Sixteen of these hold two horizontal rings apart in a turning powder carousel, one midway between each pair of dispensers. The lower ring reaches from 335 to 408 mm radius and has countersunk M5 holes for each post at 348 and 394 mm. The upper ring reaches from 335 to 385 mm, with M5 holes at 345 and 375 mm. Between them there must be 281 mm.

The hoppers hang from the upper ring at 430 mm radius, outside the posts, and a drive above can press down on one of them with 200 N. Starting and stopping twists the carousel with up to 22 N m, and the upper ring should follow without visible sway. The air is dusty and gets wiped down. At twenty carousels a year, 320 are needed.

A dispenser's load hangs outward, so the post is a flat blade set radially, as deep as the lower ring is wide: 73 mm, and 12 mm thick. It is 6061 bar of the next stock width, with its edges milled to 73 mm and its ends to 281 mm, since the sixteen lengths decide whether the upper ring lies level. Anodising leaves it easy to wipe.

A push of 200 N on a hopper is shared by the posts on either side. Each gets 100 N at about 58 mm from its middle, which is 5,850 N mm on 12 × 73² / 6 = 10,660 mm³, or 0.55 MPa.

Sideways the post is thinner, but there are sixteen. One is as stiff as 12 × 69,000 × 10,500 / 281³ = 390 N/mm, and 22 N m puts only about 4 N on it, so the ring sways by 0.01 mm. Two M5 threads in each end keep the post from turning, and 12 mm leaves 3.5 mm of metal beside them.

CAD program (OpenSCAD, mm):

```openscad
// Post, in its place on the carousel: x is the radius from the carousel's axis, and z = 0 lies 287 under the post's foot.

$fn = 96;
eps = 0.01;

M = 5;
PITCH = 0.8;
TAP_DRILL = 4.2;

RING_IN = 335;
RING_OUT = 408;
LEG_H = 248;
PLATE_T = 12;
SLEW_H = 15;
POST_H = 281;
TOP_RING_T = 10;
TABLE_TOP = LEG_H + PLATE_T;
RING_Z = TABLE_TOP + SLEW_H;
POST_Z = RING_Z + PLATE_T;
POST_TOP = POST_Z + POST_H;

POST_FOOT_SCREWS = [348, 394];
POST_FOOT_SCREW_LENGTH = 25;
POST_HEAD_SCREWS = [345, 375];
POST_HEAD_SCREW_LENGTH = 20;

// A blind tapped hole, up from z = 0, for a screw that passes grip of metal before its thread holds.
module thread(length, grip) {
    depth = ceil(length - grip + 1.5 * PITCH);
    translate([0, 0, -eps]) {
        cylinder(d = M, h = depth + eps);
        cylinder(d = TAP_DRILL, h = depth + 3 * PITCH + eps);
    }
}

module post() {
    difference() {
        translate([RING_IN, -PLATE_T / 2, POST_Z])
            cube([RING_OUT - RING_IN, PLATE_T, POST_H]);

        for (x = POST_FOOT_SCREWS)
            translate([x, 0, POST_Z])
                thread(POST_FOOT_SCREW_LENGTH, PLATE_T);

        for (x = POST_HEAD_SCREWS)
            translate([x, 0, POST_TOP])
                mirror([0, 0, 1])
                    thread(POST_HEAD_SCREW_LENGTH, TOP_RING_T);
    }
}

post();
```
